This insulating body carries both card slots of a stacked receptacle. Datum: its front face x = 0, forward positive; board z = 0. Plugging pushes it back with 18 N.

- Cards: 1.0 thick, middles at z 6.85 and 19.15, slots 9.4 wide and at least 6 deep. Noses at most 11.2 x 5.4, ending at x 10.4.
- Ten contact wafers from behind, 0.75 thick, pitch 0.8, from z 1 to 21.5, front at x -2. Keys 2.2 high reach x 2, alternately at z 11.3 and 14.7. Contact beams 0.3 thick sweep 1.45 either side of each slot's middle, to x 8.5. Press-in force reaches the wafers through this part.
- Shield: 14.0 inside, roof z 25.25, rear wall x -14.15, folded from the roof with an inside radius of 0.25. Behind x -12, two locking tabs reach in to y ±6.07 from z 11.5 to 15.5. Side notches 4.9 high at z 7.7, front end x -10.3. Roof stops at y ±3.5, rear edge x -7.85.
- Board: two plain 1.55 holes at x -4.9, y ±5.4. A 1 mm plate lies between; it is pressed onto this part's posts, with crush ribs on a 1.4 circle, and keeps the wafers in.

300,000 a year, to 105 °C.

PBT with 30% glass stands 105 °C and insulates. The housing is injection moulded: the cavity draws off over the noses, the core out of the wafer pocket, and a slide off the posts. Apart from the flat tops of the ribs, walls along those draws taper by half a degree or more.

The noses are 11.2 x 5.0 mm with slots 6.3 deep, 1.2 high and opening to 1.3 at the mouth. Teeth behind the front wall keep the beam tips apart. They reach back only 2 mm, so the rest of each beam moves freely in the hollow.

Every wafer key has its own window, so wafer thicknesses don't add up. Two long ribs touch the shield's roof and carry the pressing force to the pocket's ceiling, which pushes the wafers down. Two shorter ribs meet the roof stops. The rear top edges of all four ribs have a chamfer of 0.3 mm, formed by the core's half of the mould. Left sharp, they would cut 0.07 mm into the fold between roof and rear wall: they would lie 0.32 mm from its centre, and its inside radius is 0.25. The chamfer stays 0.1 mm clear of the fold. The lugs, 16 mm across, enter the side notches and are cored out. Two 1.5 mm posts with chamfered tips find the board's holes, and their roots hold the plate.

CAD program (CadQuery, mm):

```python
"""Connector housing. Two card noses on a body that takes the wafers from behind; lugs for the shell, posts for the board."""

from math import radians, tan
import cadquery as cq

T = 0.25
PORT_W, PORT_H, PORT_DEPTH = 14, 8.95, 48.8  # SFF-8432 cage
LENGTH, HEIGHT, STANDOFF = 63.2, 25, 0.5
PLAY = 0.05
INNER = PORT_W / 2
MID = HEIGHT / 2
REAR = -LENGTH + T
BRIDGE_X = -56
BRIDGE_W = 1.3
LUG_L, LUG_Y, LUG_Z, LUG_H = 3.75, 8, 7.2, 4.6
DECK = MID - T - PORT_H  # from the middle to the belly plane of each port
POST_X, POST_Y, POST_D, POST_L, POST_TIP = -4.9, 5.4, 1.5, 3.5, 0.45  # for plain holes of 1.55
NOSE_L, NOSE_W, NOSE_H, HOLLOW_H = PORT_DEPTH - 38.4, 11.2, 5, 3.4  # within the 11.2 x 5.4 of the SFF-8071 connector
CARD_W, CARD_H, CARD_DEPTH, LEAD_IN = 9.4, 1.2, 6.3, 0.4  # SFF-8071 card slot, 1.3 high at its mouth; the module stops 0.4 before the card would
CARD_Z = 2.85  # the card lies 2.75 over the module's belly, which the grounding fingers lift off the deck
SLOTS_Z = [STANDOFF + MID + way * (DECK + CARD_Z) for way in (-1, 1)]
BODY_L, BODY_W, BODY_H, RIB, WALL, DRAFT = -REAR - PORT_DEPTH - PLAY, 11.6, 23, 1.4, 1, 0.5
PRESS_RIB_Y, STOP_RIB_Y, FRONT_WALL = 1.5, 4, 1.5
RIB_CHAMFER = 0.3  # clears the fold between the shell's roof and rear wall, of 0.25 inside radius
TOOTH_L, TOOTH_W, TOOTH_H, TOOTH_TAPER = 2, 0.42, 1.2, 2  # the grooves between them hold only the front of each beam
PITCH, WAFER_COUNT, WAFER_T, WAFER_X, WAFER_H = 0.8, 10, 0.75, -2, 21.5  # each wafer is placed by its own key and tails, and stands clear of the next
KEY_Z = {"A": 11.3, "B": 14.7}
KEY_H = 2.2
POCKET_W = WAFER_COUNT * PITCH + 4 * PLAY
ROW_Y = -PITCH / 4  # SFF-8071: seen from the mouth, each port's upper row lies so far left of the slot's middle, and its lower row as far right
ORGANISER_T = 1
ROWS, KINDS = range(4), "AB"  # contact rows from the board up; wafers A and B alternate, with staggered tails


def spread(depth):
    """How far a drafted wall moves over a depth."""
    return depth * tan(radians(DRAFT))


def rounded(width, height):
    return cq.Sketch().rect(width, height).vertices().fillet(RIB / 4)


def beam_place(row):
    """The middle of the card slot that a row serves, and the side of it on which the row lies."""
    return SLOTS_Z[row // 2], 1 if row % 2 else -1


def wafer_places(kind):
    return [(i - (WAFER_COUNT - 1) / 2) * PITCH for i in range(KINDS.index(kind), WAFER_COUNT, 2)]


def wafer_room():
    """The pocket for the wafers, open behind and below, the windows for their keys, and the hollows of the noses."""
    depth = BODY_L + WAFER_X
    pocket = (
        cq.Workplane("YZ", origin=(-BODY_L, 0, WAFER_H / 2))
        .rect(POCKET_W + 2 * spread(depth), WAFER_H + 2 * spread(depth))
        .extrude(depth, taper=DRAFT)
    )
    flare = 2 * spread(-WAFER_X)
    windows = (
        cq.Workplane("YZ", origin=(WAFER_X, 0, 0))
        .pushPoints([(y, KEY_Z[kind]) for kind in KINDS for y in wafer_places(kind)])
        .rect(WAFER_T + PLAY + flare, KEY_H + 2 * PLAY + flare)
        .extrude(-WAFER_X, taper=DRAFT)
    )
    hollows = (
        cq.Workplane("YZ", origin=(WAFER_X, 0, 0))
        .pushPoints(slots)
        .rect(POCKET_W, HOLLOW_H)
        .extrude(NOSE_L - FRONT_WALL - WAFER_X, taper=DRAFT)
    )
    return pocket.union(windows).union(hollows)


slots, rail = [(0, z) for z in SLOTS_Z], INNER - 2 * PLAY

# body, and rails along the shell's walls
side = [
    (rail, 0),
    (rail, ORGANISER_T + RIB),
    (BODY_W / 2, ORGANISER_T + RIB),
    (BODY_W / 2, BODY_H - RIB),
    (rail, BODY_H - RIB),
    (rail, BODY_H),
]
profile = side + [(-y, z) for y, z in reversed(side)]
housing = (
    cq.Workplane("YZ", origin=(-BODY_L, 0, 0))
    .placeSketch(cq.Sketch().polygon(profile + profile[:1]).vertices().fillet(RIB / 4))
    .extrude(BODY_L, taper=DRAFT)
    .cut(cq.Workplane("XY").box(4 * BODY_L, 4 * rail, 2 * ORGANISER_T))
)

# long ribs touch the roof and take the seating force, short ones meet its bridges
ribs = cq.Workplane("XY", origin=(0, 0, STANDOFF + HEIGHT - T))
for y, end in ((PRESS_RIB_Y, 0), (STOP_RIB_Y, PORT_DEPTH + BRIDGE_X - BRIDGE_W / 2 - PLAY)):
    half = RIB / 2 - spread(end + BODY_L)
    ribs = ribs.polyline(
        [(-BODY_L, y - RIB / 2), (end, y - half), (end, y + half), (-BODY_L, y + RIB / 2)]
    ).close()
ribs = ribs.extrude(BODY_H - HEIGHT - WALL).edges("<X and >Z").chamfer(RIB_CHAMFER)
housing = housing.union(ribs).union(ribs.mirror("XZ"))

lugs = (
    cq.Workplane("YZ", origin=(-BODY_L, 0, STANDOFF + LUG_Z))
    .placeSketch(rounded(2 * LUG_Y, LUG_H))
    .extrude(LUG_L, taper=DRAFT)
)
housing = housing.union(lugs)
for s in (-1, 1):  # cored out
    core = (
        cq.Workplane("YZ", origin=(-BODY_L, s * (POCKET_W / 2 + LUG_Y) / 2, STANDOFF + LUG_Z))
        .placeSketch(rounded(LUG_Y - POCKET_W / 2 - 2 * RIB + PLAY, LUG_H - 2 * WALL))
        .extrude(LUG_L - WALL, taper=2 * DRAFT)
    )
    housing = housing.cut(core)

noses = (
    cq.Workplane("YZ")
    .pushPoints(slots)
    .rect(NOSE_W, NOSE_H)
    .extrude(NOSE_L, taper=DRAFT)
    .edges("|Y and >X")
    .chamfer(LEAD_IN)
)
housing = housing.union(noses).cut(wafer_room())

# teeth lead the beams' tips in and keep them apart
teeth, last_teeth = [], []
last_y = (WAFER_COUNT - 1) / 2 * PITCH - ROW_Y
for z, way in map(beam_place, ROWS):
    level = z + way * (CARD_H / 2 + 2 * PLAY + TOOTH_H / 2)
    teeth += [(way * (last_y - i * PITCH), level) for i in range(1, WAFER_COUNT)]
    last_teeth.append((way * (last_y + POCKET_W / 2) / 2, level))  # the last tooth runs into the side wall
housing = housing.union(
    cq.Workplane("YZ", origin=(NOSE_L - FRONT_WALL, 0, 0))
    .pushPoints(teeth)
    .rect(TOOTH_W, TOOTH_H)
    .pushPoints(last_teeth)
    .rect(POCKET_W / 2 - last_y + TOOTH_W, TOOTH_H)
    .extrude(-TOOTH_L, taper=TOOTH_TAPER)
)

cards = (
    cq.Workplane("YZ", origin=(NOSE_L, 0, 0))
    .pushPoints(slots)
    .rect(CARD_W + 2 * spread(CARD_DEPTH), CARD_H + 2 * spread(CARD_DEPTH))
    .extrude(-CARD_DEPTH, taper=DRAFT)
)
housing = housing.cut(cards)
mouths = [edge for face in housing.faces(">X").vals() for edge in face.innerWires()[0].Edges()]
housing = housing.newObject(mouths).chamfer(LEAD_IN)

posts = (
    cq.Workplane("XY", origin=(0, 0, ORGANISER_T))
    .pushPoints([(POST_X, -POST_Y), (POST_X, POST_Y)])
    .circle(POST_D / 2)
    .extrude(-ORGANISER_T - POST_L, taper=DRAFT)
    .faces("<Z")
    .edges()
    .chamfer(POST_TIP)
)
result = housing.union(posts)
```
